On the right side of a robot's forearm, a plate holds the socket for the hand's signals and anchors the end of the internal harness. Two M3 threads in the forearm's side face stand 52 mm apart, one above the other; the point midway between them is the datum. The socket's body is 9 mm wide and 20 mm high, centred 10.3 mm forward. Its flange lies on the outside and has M3 holes 15 mm above and below centre. The harness is tied on the inside, 29.3 mm forward and 6 mm up, over an opening in the casting, by a saddle with one M3 screw. A cover leaves 5.5 mm over the side face. Learners may tug the sensor's lead outward with 50 N. 1,200 a year, indoors.

Everything here lies in one plane, so a flat plate is enough: 1.5 mm DC01, laser-cut, drilled, tumbled and zinc plated.

Two 3.4 mm holes meet the forearm's threads. The socket's opening is 9.4 × 20.4 mm, or 0.2 mm clear all round. From there the outline tapers to a rounded nose of 8 mm radius round the tie point, which reaches out over the casting's opening.

The sheet is too thin for good M3 threads, so three 4.2 mm holes take self-clinching nuts, two for the socket and one for the saddle. The saddle's nut sits on the outside, where sheet and nut together stand 3 mm high under the 5.5 mm cover.

A 50 N tug at the socket bends the plate at its two M3 button screws, whose 5.7 mm heads alone hold it down. The heads' front edges lie 7.45 mm from the pull. With only the heads' width counted, that makes 50 × 7.45 / (2 × 5.7 × 1.5² / 6) = 87 MPa, and DC01 yields at 140 MPa or more.

CAD program (CadQuery, mm):

```python
"""Socket plate. x is forward, y up, and z outward from the forearm's side face; the point midway between the forearm's threads is (82.7, 0, 0)."""

import math
import cadquery as cq

CLEARANCE = {2: 2.4, 2.5: 2.9, 3: 3.4, 4: 4.5, 5: 5.5, 6: 6.6, 8: 9}
CLINCH_SHANK = (4.2, 0.9)
SHEET = 1.5
PORT_X = 93
PORT_SCREWS = [(82.7, -26), (82.7, 26)]
FOREARM_TIE = (112, 6)
HAND_SOCKET = (9, 20, 1)  # width, height, corner radius
HAND_SOCKET_GAP = 0.2
HAND_SOCKET_PITCH = 30
HAND_SOCKET_SCREWS = [(PORT_X, -HAND_SOCKET_PITCH / 2), (PORT_X, HAND_SOCKET_PITCH / 2)]

# Rounded corners, counterclockwise: centre x, centre y, radius
OUTLINE = [(81, -28, 2), (99, -28, 2), (*FOREARM_TIE, 8), (99, 28, 2), (81, 28, 2)]


def on_corner(corner, angle):
    x, y, r = corner
    return (x + r * math.cos(angle), y + r * math.sin(angle))


def contour(outline):
    """The corner arcs of an outline, joined by their tangent lines."""
    following = outline[1:] + outline[:1]
    # The angle of the outward normal of each straight side
    normals = [
        math.atan2(b[1] - a[1], b[0] - a[0]) - math.acos((a[2] - b[2]) / math.dist(a[:2], b[:2]))
        for a, b in zip(outline, following)
    ]
    wire = cq.Workplane("XY").moveTo(*on_corner(outline[0], normals[-1]))
    for k, corner in enumerate(outline):
        sweep = (normals[k] - normals[k - 1]) % (2 * math.pi)
        wire = wire.threePointArc(
            on_corner(corner, normals[k - 1] + sweep / 2), on_corner(corner, normals[k])
        )
        if k < len(outline) - 1:
            wire = wire.lineTo(*on_corner(following[k], normals[k]))
    return wire.close()


nuts = [*HAND_SOCKET_SCREWS, FOREARM_TIE]

width, height, radius = HAND_SOCKET
window = (
    cq.Workplane("XY")
    .center(PORT_X, 0)
    .rect(width + 2 * HAND_SOCKET_GAP, height + 2 * HAND_SOCKET_GAP)
    .extrude(SHEET)
    .edges("|Z")
    .fillet(radius + HAND_SOCKET_GAP)
)

result = (
    contour(OUTLINE)
    .extrude(SHEET)
    .cut(window)
    .faces(">Z")
    .workplane(origin=(0, 0, SHEET))
    .pushPoints(PORT_SCREWS)
    .hole(CLEARANCE[3])
    .faces(">Z")
    .workplane(origin=(0, 0, SHEET))
    .pushPoints(nuts)
    .hole(CLINCH_SHANK[0])
)
```
